Some of the guide wheels on our gantry must be pressed into their rail's groove until the play is gone, then locked. Please design the adjuster.

Each wheel turns on an M5 screw, which passes through a 12 mm spacer and then a 9.0 mm hole in an aluminium plate. Your piece sits in that hole from the far side and takes the screw's end. Turning it must move the wheel by at least 0.5 mm each way across the rail. Tightening the screw must then clamp spacer and plate together. The plates are 9.53 and 12.7 mm thick, and one adjuster serves both.

A wheel carries up to 100 N, 24 mm from the plate. The fitter has ordinary spanners. We need 1,800 a year.

A nut with its thread off centre is adjuster and lock in one. It is turned from free-cutting steel, which suits the number and the M5 thread; hexagon and thread are milled in the same collet, and it is zinc plated.

The thread lies 0.6 mm off the shank's axis, so half a turn moves the wheel by 1.2 mm in all. The shank is 8.95 mm, for a close fit in the 9 mm hole, and still has a wall of 1.4 mm at the thin side.

At 9 mm long it ends 0.5 mm inside the thinner plate. The screw therefore pulls the head and the spacer onto the plate, not onto the shank. The 4 mm head has 11.1 mm across its flats, a 7/16 inch spanner. Thread runs through all 13 mm.

The part in build123d (millimetres):

```python
"""Eccentric nut."""

from build123d import *

ECCENTRIC, ECCENTRIC_D, ECCENTRIC_L, ECCENTRIC_AF, ECCENTRIC_HEAD = 0.6, 9, 9, 11.112, 4
HIGH = (Align.CENTER, Align.CENTER, Align.MAX)


def drill(places, d, depth):
    with Locations(*places):
        Cylinder(d / 2, depth, align=HIGH, mode=Mode.SUBTRACT)


def outline(plane, corners):
    """A sketch through corners (x, y) or (x, y, radius)."""
    with BuildSketch(plane) as sketch:
        with BuildLine():
            Polyline(*(corner[:2] for corner in corners), close=True)
        make_face()
        for x, y, radius in (corner for corner in corners if len(corner) > 2):
            fillet(sketch.vertices().sort_by_distance((x, y, 0))[0], radius)
    return sketch.sketch


def turned(profile):
    """Revolves a profile of (radius, z) about z."""
    revolve(outline(Plane.XZ, profile), Axis.Z)


r = (ECCENTRIC_D - 0.05) / 2
with BuildPart() as nut:
    with BuildSketch():
        RegularPolygon(ECCENTRIC_AF / 2, 6, major_radius=False)
    extrude(amount=ECCENTRIC_HEAD)
    turned([(0, 0), (0, -ECCENTRIC_L), (r - 0.3, -ECCENTRIC_L), (r, 0.3 - ECCENTRIC_L), (r, 0)])
    drill([Pos(-ECCENTRIC, 0, ECCENTRIC_HEAD)], 5, ECCENTRIC_HEAD + ECCENTRIC_L)

result = nut.part
```
